The cover closes the cell bay in the back of a hand-held electronic pipette. Heights count from the lower screw post, depths backwards from the seam with the body.
- Body opening: from 2.2 mm below to 62.7 mm above. Two posts with 1.4 mm screw holes, at heights 0 and 53.4, end at depth 2.3. They take 1.7 x 6 mm tapping screws with 3.2 mm heads.
- Cell: 10.5 mm across, its back at depth 3.55, its can from height 6.65 to 50.25.
- USB-C socket: shell 8.94 x 3.26 mm, centred at height 57.15, mouth at depth 4.9. A plug must go fully home.
- The socket's board, 0.8 mm thick with its underside at 58.8, reaches depth 3.6. It is 12.2 mm wide, its back corners cut to lie within 6.6 mm of the centre of the body's upper curve. The cover holds it when a plug is pulled out with 20 N.
- Outside flush with the body: radius 7.75 mm, its crown at depth 4.75 up to height 52.7 and at 6.35 from height 55.7, with a straight slope between.
- Dripped on, wiped with 70% isopropanol.
- 4,000 a year.

The cover has to follow a rounded body closely and leave the cell its room, so I mould it in PEI, which stands the isopropanol, with a 1.05 mm wall.

Two bosses rest on the body's posts. Each leaves 1.1 mm of floor under its screw head, and a 3.5 mm recess takes the 1.4 mm high head, which ends within 0.15 mm of the surface. The board's edge bears on the cover at height 59.3, 5.9 mm above the upper screw, so that screw takes 20 x 59.3 / 53.4 = 22 N when a plug is pulled. The wall is hollowed round the board with about 0.3 mm of play.

Round the socket the back is cut down to a flat at depth 4.9, level with the mouth, so that the plug's grip does not stop it early. The opening is 9.4 x 3.7 mm at the face, about 0.2 mm clear all round. A lip along the top edge sits under the body's ceiling and turns drips away. The gate goes on a small tab inside, so the visible face stays clean.

The part in CadQuery (millimetres):

```python
"""Back cover. Z runs up and Y backwards; the lower screw is at z = 7.8 and the seam with the body at y = 3."""

from math import acos, atan2, cos, hypot, radians, sin, tan
import cadquery as cq

DRAFT = 0.6
LEAN = tan(radians(DRAFT))
R = 7.75
FRONT = -18.7
SEAM_Y = -9.4
TOP_Y = 1.6
CLIP_W = 13.5
BRIDGE = 58.5
CROWN = 90
BULGE = (60.5, 63.5)
HEAD_R = 8.05
BAY_FLOOR = 5.6
CEILING = 70.5
COVER_Y = 3
COVER_ENDS, COVER_TAB_X, COVER_TAB = (BAY_FLOOR + 0.05, CEILING - 0.05), -4.5, (6.6, 8)
POST_BACK = 5.3
HIGH_POST = (59.5, 63)
CLEAR = 1.9
HEAD_ROOM = 3.5
SCREW_SEAT = 6.4
COVER_SCREWS = (7.8, 61.2)
NECK_FLOOR = 72
BOARD_T = 0.8
TOP_BOARD_Z = 66.6
USB_FACE = 7.9
USB_Z = TOP_BOARD_Z - 1.65


def across(*profile, width=30):
    """A prism along X through (y, z) points."""
    return cq.Workplane("YZ").polyline(profile).close().extrude(width / 2, both=True)


def along_y(width, heights, start, end, x=0, radius=0, draft=DRAFT):
    """A drafted pocket or rib from y = start to y = end."""
    height = heights[1] - heights[0]
    grow = (end - start) * tan(radians(draft))
    sections = []
    for level, more in ((0, 0), (start - end, grow)):
        section = cq.Sketch().rect(width + 2 * more, height + 2 * more)
        if radius:
            section = section.vertices().fillet(radius + more)
        sections.append(section.moved(cq.Location(cq.Vector(0, 0, level))))
    return cq.Workplane("XZ", origin=(x, start, sum(heights) / 2)).placeSketch(*sections).loft(ruled=True)


def pin_y(diameter, z, start, end):
    """A cylinder from y = start to y = end."""
    return cq.Workplane("XZ", origin=(0, start, z)).circle(diameter / 2).extrude(start - end)


def plan(z, radius, centre, half, front):
    """A round back whose straight flanks run to a flat front."""
    angle = atan2(front - centre, half) + acos(radius / hypot(half, centre - front))
    x, y = radius * cos(angle), centre + radius * sin(angle)
    return (
        cq.Workplane("XY", origin=(0, 0, z))
        .moveTo(-x, y)
        .lineTo(-half, front)
        .lineTo(half, front)
        .lineTo(x, y)
        .threePointArc((0, centre + radius), (-x, y))
        .close()
        .val()
    )


def hull(wall=0):
    """The outside of body and cover, or what lies a wall inside it."""
    half = CLIP_W / 2 + (SEAM_Y - FRONT) * LEAN
    outlines = [
        plan(z, radius - wall, centre, half - wall, SEAM_Y + wall)
        for z, radius, centre in ((0, R, 0), (BULGE[0], R, 0), (BULGE[1], R, TOP_Y), (NECK_FLOOR, R, TOP_Y), (CROWN, HEAD_R, TOP_Y))
    ]
    return cq.Workplane(obj=cq.Solid.makeLoft(outlines, True))


cavity = (
    hull(1.05)
    # room round the top board
    .union(cq.Workplane("XY", origin=(0, TOP_Y, TOP_BOARD_Z - 0.2)).circle(R - 0.85).extrude(BOARD_T + 0.4))
    .cut(across((USB_FACE - 1.05, BULGE[0]), (12, BULGE[0]), (12, CROWN), (USB_FACE - 1.05, CROWN)))
    .cut(along_y(20, (CEILING - 1.1, CROWN), COVER_Y + 1.3, 12))  # a lip under the ceiling
    .cut(along_y(4, COVER_TAB, COVER_Y, 12, x=COVER_TAB_X - 1.3))  # a tab for the gate, clear of the body
)
for heights in ((COVER_ENDS[0] - 1, COVER_SCREWS[0] + 2.9), (HIGH_POST[0] - 0.55, COVER_SCREWS[1] + 2.9)):  # clear of any cell's shoulder
    cavity = cavity.cut(along_y(HEAD_ROOM + 2.2, heights, POST_BACK, 10, radius=1))

cover = (
    hull()
    .intersect(along_y(20, COVER_ENDS, COVER_Y, 12, draft=-DRAFT))
    .cut(cavity)
    .cut(across((USB_FACE, BRIDGE), (12, BRIDGE), (12, USB_Z + 5), (USB_FACE, USB_Z + 3.4)))
    .cut(along_y(9.3, (USB_Z - 1.8, USB_Z + 1.8), COVER_Y, 12, radius=0.5))  # USB-C receptacle, 8.94 x 3.26
    .cut(along_y(HEAD_ROOM, (COVER_SCREWS[1], USB_Z), SCREW_SEAT, 12, draft=0))
)
for z in COVER_SCREWS:
    cover = cover.cut(pin_y(HEAD_ROOM, z, SCREW_SEAT, 12)).cut(pin_y(CLEAR, z, COVER_Y, 12))

result = cover
```
